- Closes the underside of a drone's end cover, where it overhangs the frame. The same part serves nose and tail.
- Datum: body centre and the frame plate's upper face; (across, outward, up).
- The plate ends 262 outward. It has M3 threads at (±55, 251) and (±125, 251).
- The cover's outline passes near (171, 251), (148, 299), (116, 325) and (56, 331), mirrored, with rounded corners and 1.5° draft.
- The cover's lower edge is 3 up as far as 270 outward, then curves through about 7 up at 298 to 16 up at 321, and runs on nearly level to the end.
- Cover bosses for 2.9 mm tapping screws end at (±98, 291, 68). The screws come from below.
- Keep clear of bolts and leads within ±27 across, 239 to 260 outward, and of board pillars at (±59, 234), 6.4 wide.
- Spray, dust and handling loads; 1,000 a year.

The tray must follow a curved seam and also reach bosses 68 mm up, which suits one moulding. Glass-filled nylon stiffens the part that overhangs the plate by about 69 mm.

The floor is 3 mm thick, so on the plate its top meets the cover's edge. Beyond the plate it curves up with the seam. The sides take the cover's outline and draft, for a flush joint. Four 3.4 mm holes match the plate's threads.

Two hollow towers rise to the cover's bosses. They are 11 mm across at the top, with walls of about 2.2 mm and 1° of draft. A long driver reaches up inside to a screw seated under the 2.5 mm end wall. Radii of 1.5 mm ease the towers into the floor.

A notch 56 mm wide in the inner edge clears the bolts or leads. That edge stops at 238 mm, just short of the board pillars.

The part in build123d (millimetres):

```python
"""Tray, drawn at the nose: outward is -Y, and the frame plate's upper face is at Z = 425."""

from math import radians, tan
from build123d import *

CUT, ASIDE = Mode.SUBTRACT, Mode.PRIVATE
CLEAR = {3: 3.4, 4: 4.5, 5: 5.2, 6: 6.2}
TAPPING_CLEAR = 3.2
WALL = 2.5
DRAFT = 1
INSIDE_R = 1.5  # where moulded walls meet
BEAM_H = 60
AXIS_Z = 455
FLOOR_Z = AXIS_Z - BEAM_H / 2
BELLY_END = 262
COVER_BASE_Z = 420
COVER_DRAFT = 1.5
NOSE_Y = 331
TAIL_WALL_Y = 194
COVER_HALF = 171
COVER_PLAN = [(56, NOSE_Y, 150), (116, 325, 25), (148, 299, 40), (COVER_HALF, 251, 45)]
ROOF_HALF = 180
CHIN_LINE = [(345, 442), (321, 441, 30), (298, 432, 60), (270, FLOOR_Z + 3, 60)]  # the seam between cover and tray
TRAY_T, TRAY_END, TRAY_SCREWS = 3, 238, [(x, -251) for x in (-125, -55, 55, 125)]
TOWERS, TOWER_TOP = [(-98, -291), (98, -291)], 493


def outline(corners, plane=Plane.XY):
    """A face through corners (u, v) or (u, v, radius)."""
    with BuildSketch(plane) as sketch:
        Polygon(*[c[:2] for c in corners], align=None)
        for u, v, radius in (c for c in corners if len(c) == 3):
            fillet(sketch.vertices().sort_by_distance((u, v, 0))[0], radius)
    return sketch.sketch.face()


def level(z):
    return Plane.XY.offset(z)


def both_sides(half):
    """A half outline and its mirror image in u."""
    return [*half, *[(-c[0], *c[1:]) for c in reversed(half) if c[0]]]


def oblong(u0, u1, v0, v1, radius=0):
    return [(u, v, radius) if radius else (u, v) for u, v in ((u0, v0), (u1, v0), (u1, v1), (u0, v1))]


def pad(corners, start, end, draft=0, plane=Plane.XY, mode=Mode.ADD):
    """Extrudes an outline from one height to another, narrowing by the draft, or widening if that is negative."""
    face = outline(corners, plane.offset(end if draft < 0 else start))
    if draft < 0:
        start, end, draft = end, start, -draft
        face = Face(face.outer_wire().offset_2d(abs(end - start) * tan(radians(draft)), kind=Kind.INTERSECTION))
    forward = face.normal_at().dot(plane.z_dir) * (end - start) > 0
    return extrude(face if forward else -face, abs(end - start), taper=draft, mode=mode)


def turn(profile, plane=Plane.XY, arc=360, mode=Mode.ADD):
    """Revolves a profile of (radius, height) about the plane's normal."""
    return revolve(outline(profile, Plane(plane.origin, plane.x_dir, -plane.y_dir)), Axis(plane.origin, plane.z_dir), arc, mode=mode)


def boss(d, start, end, at=(0, 0), draft=0, plane=Plane.XY, mode=Mode.ADD):
    """A round boss, or a cored hole, that narrows from start to end by the draft."""
    tip = d / 2 - abs(end - start) * tan(radians(draft))
    return turn([(0, start), (d / 2, start), (tip, end), (0, end)], Plane(plane.from_local_coords((*at, 0)), plane.x_dir, plane.z_dir), mode=mode)


def edges_at(part, z):
    return [edge for edge in part.edges() if all(abs((edge @ share).Z - z) < 0.01 for share in (0, 0.5, 1))]


def pierce(d, places, thickness, plane=Plane.XY):
    with BuildSketch(plane) as holes:
        with Locations(*places):
            Circle(d / 2)
    extrude(holes.sketch, thickness, mode=CUT)


def cover_plan(wall_y, inset=0):
    """The drafted sides of a cover, from the end of the body to its cross wall."""
    half = [(x, -y, r) for x, y, r in COVER_PLAN] + [(COVER_HALF, -wall_y, 10)]
    plan = outline(both_sides(half), level(COVER_BASE_Z))
    plan = Face(plan.outer_wire().offset_2d(-inset)) if inset else plan
    return extrude(plan if plan.normal_at().Z > 0 else -plan, 170, taper=COVER_DRAFT, mode=ASIDE)


def below(line, drop=0):
    return [(y, z - drop, *r) for y, z, *r in line] + [(line[-1][0], COVER_BASE_Z - 40), (line[0][0], COVER_BASE_Z - 40)]


TRAY_LINE = [(-y, *rest) for y, *rest in CHIN_LINE] + [(-TRAY_END, CHIN_LINE[-1][1])]

with BuildPart() as tray:
    pad(below(TRAY_LINE), -ROOF_HALF, ROOF_HALF, plane=Plane.YZ)
    add(cover_plan(TAIL_WALL_Y), mode=Mode.INTERSECT)
    for at in TOWERS:
        boss(11, TOWER_TOP, COVER_BASE_Z, at, -DRAFT)
        fillet(tray.edges(Select.NEW), INSIDE_R)
        boss(6.6, TOWER_TOP - WALL, COVER_BASE_Z, at, -DRAFT, mode=CUT)
    fillet(edges_at(tray, TOWER_TOP - WALL), 0.5)
    pad(below(TRAY_LINE, TRAY_T), -ROOF_HALF, ROOF_HALF, plane=Plane.YZ, mode=CUT)
    pierce(TAPPING_CLEAR, TOWERS, WALL, level(TOWER_TOP - WALL))
    pierce(CLEAR[3], TRAY_SCREWS, TRAY_T, level(FLOOR_Z))
    pad(oblong(-28, 28, 1.5 - BELLY_END, 5 - TRAY_END, 3), FLOOR_Z, FLOOR_Z + TRAY_T + 1, -DRAFT, mode=CUT)  # the camera's screws or the battery's leads

result = tray.part
```
